This plate is the outer side of a cart girder where it steps up over a wheel's bearing. Sizes run along from its butt joint with a 19.05 mm web, and down from the deck's underside. The bottom flange lies at 438.9 down. A bent seat plate backs on to it at 107.9 along, turns through a 34.7 mm outside radius and runs on at 230.9 down to the end plate, at 695.3 along. The bearing pushes up with 76 kN at 230 along, and a load's foot can press on the deck with 47 kN at 620. An M20 bolt stands 40 mm above the seat plate at 350 along, in the web's own plane, and its nut needs a spanner. On one side of the cart a 47.6 mm pipe crosses at 596 along and 58 down. The girder is welded lying on its deck. 480 are needed a year.

The web is weakest over the nut's window, where 183 mm of its 231 are left. A foot at the deck's end bends it there with 47 kN × 306 mm = 14 kN m. In 19.05 mm plate that is 135 MPa without any help from the deck. The same thickness as the neighbouring web makes a plain butt weld.

I laser-cut it from S235, since the outline, window and hole then come in one cut. The notch follows the seat plate's bend at 34.7 mm, so the weld has no gap to fill. The bolt lies in the web's plane, so a window 72 mm wide and 48 high leaves 8 mm over its end and room for a spanner.

The pipe's hole is 54 mm, with its centre 3.2 mm farther from the deck than the pipe's. The pipe then rests on the hole's edge while the frame lies upside down. One drawing with the hole serves all corners.

The part in build123d (millimetres):

```python
"""Outer web. x runs along the cart from its middle, with the butt joint at 1280; y runs up from the lowest point of the wheels' flanges, with the deck's underside at 557.95."""

from build123d import *

DECK_OVER_RAIL = 560
WHEELBASE = 3020
TREAD_R = 175
FLANGE_R = 192
AXLE_Y, AXLE_Z = WHEELBASE / 2, FLANGE_R  # the cart stands on its flanges
DECK_Z = AXLE_Z - TREAD_R + DECK_OVER_RAIL
HEAVY, PLATE, LIGHT, SHIM_T = 19.05, 12.7, 6.35, 3.04  # plate thicknesses; deck, girders and beams are cut from one
UNDER = DECK_Z - HEAVY
END_Y = 1988  # outer face of the end plate
INSIDE_Y = END_Y - PLATE
FLANGE_Z = 100
WEB_Z = FLANGE_Z + HEAVY
MID_Y = 1280
BOX_TOP = 113
BOX_SIDE = 100
BOX_BOLT = 120
SEAT_R = 22
SEAT_STACK = SHIM_T + LIGHT + PLATE  # shim, pad and seat plate
SEAT_Z, SEAT_Y = AXLE_Z + BOX_TOP + SEAT_STACK, AXLE_Y - BOX_SIDE - SEAT_STACK  # its two faces toward the web
WINDOW_W, WINDOW_H = 72, 48
PIPE_HOLE = 54
CONDUIT_D = 47.625
PIPE_DROP = (PIPE_HOLE - CONDUIT_D) / 2  # the frame is welded upside down, so each pipe lies on the deck's side of its holes
STOP_Y = 1876
STOP_PIPE_Z = 500

with BuildPart() as part:
    with BuildSketch() as sketch:
        Polygon((MID_Y, WEB_Z), (SEAT_Y, WEB_Z), (SEAT_Y, SEAT_Z), (INSIDE_Y, SEAT_Z), (INSIDE_Y, UNDER), (MID_Y, UNDER), align=None)
        fillet(sketch.vertices().sort_by_distance((SEAT_Y, SEAT_Z, 0))[0], SEAT_R + PLATE)
        with Locations((AXLE_Y + BOX_BOLT, SEAT_Z)):  # window for the bearing box's nut
            RectangleRounded(WINDOW_W, 2 * WINDOW_H, 8, mode=Mode.SUBTRACT)
        with Locations((STOP_Y, STOP_PIPE_Z - PIPE_DROP)):  # for the pipe that crosses on one side of the cart
            Circle(PIPE_HOLE / 2, mode=Mode.SUBTRACT)
    extrude(amount=HEAVY / 2, both=True)

result = part.part
```
